- Job: the fixed bridge over a pool cleaner's pump, between two side lids. It carries their hinges and the cord's sleeve, and hoods both water outlets.
- Datum: centre of the machine at ground level; x across, y along, z up (mm).
- Hull: rim 227 from the centre at the ends, its top edge rising from z 148 in the middle to 170 there; four towers for 4.2 screws from below at (±64, ±62, 203).
- Lids: edges at x ±75.4; roof flush with theirs, z 248 at the centre, 231 at y ±120. Water must not leak in at the seams.
- Hinges: 4 × 12 pins along y at (±46, ±85, 224), for arms 4 thick; lids open 108°.
- Sleeve: 34 hole and 40 flat at (0, 31, 246.3), wall 2.5.
- Outlets: 75 wide flaps hung at y ±137.5, z 233, swinging up and out; duct plates 102.6 wide. Under the cheeks stand the side walls of each duct's hand pocket, their tops at z 169.2 at y ±135 and falling 0.55° outward.
- Handle tabs, 13 wide and 9 high, enter at y ±211, z 169.
- Sun, chlorinated water; 12,000 a year.

The piece is a large shell in the sun, so I mould it in ASA with 2.5 mm walls. Two hoods rise over the outlets, with cheeks on both sides of an open channel 103 mm wide. The cheeks are notched at the foot for the handle tabs.

Along each lid seam a lip 1.8 mm thick reaches under the lid. It lies 2.65 mm under the skin and runs along the roof, behind the ledge and down the rim to the hull's edge. A lip under the roof alone would end at y ±199 and leave the seam open by 0.4 to 0.8 mm for about 40 mm at each corner. Suction pulls the lid down onto the lip, which closes the seam along the roof and the ledge. It doesn't press on the upright faces, about 20 mm at each corner, where a slit of 0.15 mm stays between lid and lip. The lip is notched at the hinge arms, and each notch leaves a hole of about 6 × 1.2 mm. So I ask the lid's designer for soft closed-cell EPDM sponge, glued to the lid's edge: a pad 10 long, 2.5 high and 2 mm thick at each notch, and a strip 40 long, 2.5 wide and 1 mm thick at each corner, from the roof down to the hull. Without them water leaks in at these places. Above the hinges the spine's edge leans in by 3.5°, so that the lids swing clear.

Each hinge has two lugs 5 mm apart, half a millimetre clear of the arm on each side. Their holes are 3.96 mm, so the pins press in. Four cored bosses meet the hull's towers.

The mould fills through the place of the cord hole, which is bored out afterwards and so removes the gate. Faces where the mould halves shut at the channels and notches lean 3.5°.

The part in CadQuery (millimetres):

```python
"""Spine."""

import cadquery as cq
import math

WALL = 2.5
THIN = 2
DRAFT = 0.6
SHUT_OFF = 3.5  # draft of the windows through which one half of a mould shuts on the other
CORNER_R = 1.2
UP = (0, 0, 1)
DOWN = (0, 0, -1)
OUT = (1, 0, 0)
AFT = (0, 1, 0)
SIDES = (1, -1)
BOSS = 8.4
PILOT = 3.5
PLAN = [(212, 0), (208, 70), (200, 135), (189, 177), (167, 206), (125, 219), (70, 225), (0, 227)]
HALF_W, HALF_L = PLAN[0][0], PLAN[-1][1]
SEAM, LEDGE = (148, 170), (171, 185)
LEDGE_W = (11, 21)
BAND_R = 5
ROOF_AT = (0, 120, 200)
ROOF_Z = [(248, 221, 175), (231, 210, 174), (190, 185, 169)]  # a row for each y, a column for each x
BOOT_COLLAR = (21, 27, 1.6)
TROUGH_X = 51.5
TROUGH_Y = 140.4
DECK_Z = 169
HOOD_Y, HOOD_Z, HOOD_CROWN, HOOD_RISE, CHEEK_X, CHEEK_LEAN = 138, 246.5, 6, 0.18, 56, 0.4
HOOD_R = 6
CHEEK_EDGE = [(126, 247), (180, 224), (224, 191)]
SPINE_X = 75
CABLE_Y = 31
PAD_Z = 246.3
RELIEF_HOLE = 34
SPINE_SCREW, SPINE_SEAT = (64, 62), 203
LAP_FROM, LAP_TO, LAP_T = 71, 77.5, 1.8  # the spine's lip under the lids
GRIP_SCREW = (65, 211)
GRIP_TAB_W = 13
GRIP_RIB = 9
SCOOP_Y, SCOOP_DRAFT = 135, 0.55  # where the walls of the duct's hand pocket start, and how they narrow
HINGE_X = 46
HINGE_Z = 224
HINGE_Y = 85
ARM_T = 4
HINGE_PIN, HINGE_PIN_L, HINGE_LUG = 4, 12, (10, 2.4)
PUMP_Z = 196


def slope(angle):
    return math.tan(math.radians(angle))


def four(x, y):
    return [(sx * x, sy * y) for sx in SIDES for sy in SIDES]


def quarter():
    """The spine is built on the +x side of the +y end, and mirrored."""
    return cq.Workplane("XY").box(300, 300, 300, centered=False)


def mirrored(body):
    """The whole piece, knitted from the skin of its quarter."""
    skin = body.faces().filter(
        lambda face: face.geomType() != "PLANE" or min(face.Center().x, face.Center().y) >= 0.01
    )
    aft = cq.Compound.makeCompound(skin.vals())
    side = cq.Compound.makeCompound([aft, aft.mirror("XZ")])
    shell = cq.Shell.makeShell(side.Faces() + side.mirror("YZ").Faces())
    return cq.Workplane(obj=cq.Solid.makeSolid(shell).clean())


def post(at, way, d, length, draft=DRAFT):
    """A round post or core pin, d across where it starts, that narrows along its way."""
    at, way = cq.Vector(at), cq.Vector(way)
    if not draft:
        return cq.Workplane(obj=cq.Solid.makeCylinder(d / 2, length, at, way))
    return cq.Workplane(obj=cq.Solid.makeCone(d / 2, d / 2 - length * slope(draft), length, at, way))


def boss(mouth, way, length, d=BOSS, pilot=PILOT):
    """A screw boss, cored from its mouth as deep as the pin bears."""
    return post(mouth, way, d, length, -DRAFT).cut(post(mouth, way, pilot, min(length, 9.5 * pilot)))


def pad(start, w, h, length, draft=DRAFT):
    """A rib or pocket, w by h on its workplane, that narrows along the plane's normal."""
    less = length * slope(draft)
    return (
        start.rect(w, h)
        .workplane(offset=length)
        .rect(w - 2 * less, h - 2 * less)
        .loft(ruled=True)
    )


def level(x, y, z):
    return cq.Workplane("XY", origin=(x, y, z))


def beyond(start):
    """All on the side of a workplane to which its normal points."""
    return start.rect(1000, 1000).extrude(1000)


def inside_corners(body, where, longer):
    """The edges at which two faces meet in a sharp inside corner, chosen by their length and by where their middles lie."""
    shape = body.val()
    edges = []
    for edge in shape.Edges():
        if edge.Length() > longer and where(middle := edge.positionAt(0.5)):
            normals = [face.normalAt(middle) for face in edge.ancestors(shape, "Face").Faces()]
            one, other = normals[0], normals[-1]
            if one.getAngle(other) > math.radians(40) and shape.isInside(middle + (one - other) * 0.01):
                edges.append(edge)
    return edges


def between(side):
    """All between a side, given by its (x, z) points from the bottom up, and its mirror image."""
    return (
        cq.Workplane("XZ", origin=(0, 320, 0))
        .polyline([*side, *[(-x, z) for x, z in side[::-1]]])
        .close()
        .extrude(640)
    )


def slab(half, z, draft):
    """All between two planes that stand at x = +-half at height z and lean outward going up."""
    return between([(half + (h - z) * slope(draft), h) for h in (-40, 320)])


def ring(z, side, end, line=(0, 0)):
    """The four quarters of the rim's outline at height z above a sagging line, drawn in by so much at the sides and at the ends."""
    kx, ky = 1 - side / HALF_W, 1 - end / HALF_L
    run = [0.0]
    for a, b in zip(PLAN, PLAN[1:]):
        run.append(run[-1] + math.dist(a, b))
    return [
        cq.Edge.makeSpline(
            [cq.Vector(sx * x, sy * y, z + sag(line, sy * y)) for x, y in PLAN],
            tangents=[cq.Vector(0, sy, 0), cq.Vector(-sx, 0, 0)],
            parameters=run,
            scale=False,
        )
        for sx, sy in four(kx, ky)
    ]


def band(*zones):
    """A solid whose side is lofted zone by zone: two rings give a straight wall, more a rounded edge."""
    faces = []
    for zone in zones:
        for quarters in zip(*(ring(*r) for r in zone)):
            if len(zone) == 2:
                faces.append(cq.Face.makeRuledSurface(*quarters))
            else:
                wires = [cq.Wire.assembleEdges([edge]) for edge in quarters]
                faces.append(cq.Solid.makeLoft(wires).Faces()[0])
    for r in (zones[0][0], zones[-1][-1]):
        faces.append(cq.Face.makeFromWires(cq.Wire.assembleEdges(ring(*r))))
    return cq.Workplane(obj=cq.Solid.makeSolid(cq.Shell.makeShell(faces)).fix())


def sag(line, y):
    return line[0] + (line[1] - line[0]) * (y / HALF_L) ** 2


def under(line, lift=0.0):
    """All below the seam or the ledge, which sag toward the middle of the robot."""
    end = sag(line, 300) + lift
    return (
        cq.Workplane("YZ", origin=(-300, 0, 0))
        .moveTo(-300, end)
        .threePointArc((0, sag(line, 0) + lift), (300, end))
        .lineTo(300, -60)
        .lineTo(-300, -60)
        .close()
        .extrude(600)
    )


def roof(depth):
    """All below the roof, or below a surface so deep under it: one smooth patch through the table of heights."""
    reach, squares = 220, [v * v for v in ROOF_AT]

    def share(i, square):
        a, b = (s for k, s in enumerate(squares) if k != i)
        return (square - a) * (square - b) / ((squares[i] - a) * (squares[i] - b))

    def height(x, y):
        z = sum(z * share(i, x * x) * share(j, y * y) for j, row in enumerate(ROOF_Z) for i, z in enumerate(row))
        return z - depth * (1 + 0.2 * (x / reach) ** 2 + 0.2 * (y / reach) ** 2)

    steps = range(-reach, reach + 1, 10)
    patch = cq.Face.makeSplineApprox(
        [[cq.Vector(x, y, height(x, y)) for y in steps] for x in steps], tol=1e-3, minDeg=3, maxDeg=8
    )
    return cq.Workplane(obj=cq.Solid.extrudeLinear(patch, cq.Vector(0, 0, -200)))


def cover_body(t):
    """Spine and lids as one solid, t inside their skin."""
    r = BAND_R - t
    foot, inner, top = (125 - t, t - 0.4, t - 0.4), (-t, *(w + 12 for w in LEDGE_W), LEDGE), (188 - t, 60, 60)
    edge = [
        (r * math.sin(math.radians(a)) - BAND_R, *[BAND_R + 0.7 - r * math.cos(math.radians(a))] * 2, LEDGE)
        for a in (0, 45, 90)
    ]
    rim = band((foot, edge[0]), edge, (edge[-1], inner), (inner, top))
    dome = band(((140, *(w + t - 0.6 for w in LEDGE_W)), (260, *(w + t + 1.5 for w in LEDGE_W))))
    return rim.union(dome.intersect(roof(t)))


def hood_body(t):
    """The hood over an outlet, with its two cheeks."""
    (y0, z0), (y, z), (y1, z1) = CHEEK_EDGE
    hood = (
        cq.Workplane("YZ", origin=(-100, 0, 0))
        .moveTo(y0, z0 - 1.15 * t)
        .threePointArc((y, z - 1.15 * t), (y1 - t, z1 - 0.45 * t))
        .lineTo(y1 - t + 0.5, 150 - t)
        .lineTo(60, 150 - t)
        .lineTo(60, z0 + 5)
        .close()
        .extrude(200)
    )
    sections = []
    for y in (50, 240):
        top = HOOD_Z - t + (y - HOOD_Y) * HOOD_RISE
        low = top - HOOD_CROWN * (110 / CHEEK_X) ** 2
        sections.append(
            cq.Workplane("XZ", origin=(0, y, 0))
            .moveTo(-110, low)
            .threePointArc((0, top), (110, low))
            .lineTo(110, 100)
            .lineTo(-110, 100)
            .close()
            .val()
        )
    hood = hood.intersect(cq.Workplane(obj=cq.Solid.makeLoft(sections, True)))
    fall = (z0 - z1) / (y1 - y0)
    for s in SIDES:
        cheek = cq.Plane((s * CHEEK_X, y0, z0 + 2), normal=(s, CHEEK_LEAN * fall, CHEEK_LEAN))
        hood = hood.cut(beyond(cq.Workplane(cheek).workplane(offset=-t)))
    return (
        hood.edges()
        .filter(lambda e: e.BoundingBox().zmin > z1 - 5 and e.Center().y > 70 and abs(e.Center().x) > 1)
        .fillet(HOOD_R - t)
    )


def spine_body(t):
    return cover_body(t).union(hood_body(t))


def past_hood():
    """All outboard of a hood's edge, and of the leaning plane under it."""
    edge = cq.Plane((0, TROUGH_Y, HOOD_Z), OUT, (0, 1, slope(SHUT_OFF)))
    return pad(cq.Workplane(edge), 200, 260, 160, 0)


def trough():
    """The open channel between the cheeks."""
    return slab(TROUGH_X, DECK_Z, DRAFT).intersect(past_hood())


def tab_notches():
    """The grip's tabs pass under the cheeks."""
    return pad(level(0, GRIP_SCREW[1], DECK_Z - 1), 130, GRIP_TAB_W + 1.6, GRIP_RIB + 1.4, SHUT_OFF)


def seam_foot(half, draft):
    """An edge of the lid seam has draft only where it runs down the rim."""
    return [(half + (z - DECK_Z) * slope(draft), z) for z in (-40, LEDGE[1] + 3)]


def spine_width():
    """Above the hinges the edge leans in, so that the lids swing clear."""
    foot = seam_foot(SPINE_X, -DRAFT)
    return between([*foot, (foot[1][0], HINGE_Z - 2), (foot[1][0] - 100 * slope(3.5), HINGE_Z + 98)])


def lap_plan():
    """Where the spine's lip reaches under the lid; the hinge arm passes through a notch."""
    leaning = cq.Plane(((LAP_FROM + LAP_TO) / 2, 0, HINGE_Z), AFT, (-slope(DRAFT), 0, 1))  # draft for the run down the rim
    plan = pad(cq.Workplane(leaning).workplane(offset=-84), 2 * HALF_L, LAP_TO - LAP_FROM, 105, 0)
    return plan.cut(pad(level(LAP_TO, HINGE_Y, 170), 20, ARM_T + 2, 80, 0))


def boot_collar():
    inner, outer, high = BOOT_COLLAR
    return (
        cq.Workplane("XZ")
        .moveTo(inner, high)
        .radiusArc((outer, -2.6), -8)
        .lineTo(outer, -6)
        .lineTo(0, -6)
        .lineTo(0, high)
        .close()
        .revolve(360, (0, 0, 0), (0, 1, 0))
    )


def hinge_hole():
    return post((HINGE_X, HINGE_Y - HINGE_PIN_L / 2, HINGE_Z), AFT, HINGE_PIN - 0.04, HINGE_PIN_L, 0)


def spine_quarter():
    # a cheek's inner wall
    inside = slab(TROUGH_X + THIN, DECK_Z, DRAFT).intersect(
        past_hood().union(pad(level(0, TROUGH_Y - 3, 190), 200, 20, 60, -DRAFT))
    )
    scoop = cq.Plane((0, SCOOP_Y, DECK_Z + 0.4), normal=(0, slope(SCOOP_DRAFT), 1))
    inside = inside.intersect(beyond(cq.Workplane(scoop)))  # it stands close over the duct's wall
    inside = inside.cut(trough()).cut(slab(TROUGH_X + 0.4, PUMP_Z, -DRAFT).cut(past_hood()))
    inside = inside.union(boss((*SPINE_SCREW, SPINE_SEAT), UP, 36))
    for k in SIDES:
        lug_y = HINGE_Y + k * (ARM_T / 2 + 0.5 + HINGE_LUG[1] / 2)
        inside = inside.union(pad(level(HINGE_X, lug_y, HINGE_Z - 5), *HINGE_LUG, 20, -DRAFT))
    inside = inside.cut(hinge_hole()).cut(tab_notches())
    inside = inside.intersect(quarter()).intersect(spine_body(WALL / 2))

    # suction draws the lid down onto the lip, along roof, ledge and rim
    plan = lap_plan().intersect(quarter())
    lip = (
        plan.intersect(cover_body(WALL + 0.15))
        .union(plan.intersect(spine_width()).intersect(cover_body(WALL / 2)))
        .cut(cover_body(WALL + 0.15 + LAP_T))
    )

    spine = (
        spine_body(0)
        .intersect(spine_width().intersect(quarter()))
        .cut(spine_body(WALL))
        .union(lip)
        .union(inside)
        .cut(trough())
    )
    corners = inside_corners(spine, lambda at: CHEEK_X < at.x < LAP_FROM - 1 and at.z > LEDGE[1] - 4, 10)
    return spine.newObject(corners).fillet(CORNER_R)


def make_spine():
    seat = (0, CABLE_Y, PAD_Z)  # flat seat of the strain relief
    return (
        mirrored(spine_quarter())
        .cut(under(SEAM, 0.1))
        .union(boot_collar().translate(seat).cut(roof(WALL / 2)))
        .union(post(seat, DOWN, 43, WALL, 0))
        .cut(post(seat, UP, 40, 5, 0))
        .cut(post(seat, DOWN, RELIEF_HOLE, WALL, 0))
        .cut(post((0, CABLE_Y, PAD_Z - WALL), DOWN, 39, 5, -5))
    )


result = make_spine()
```
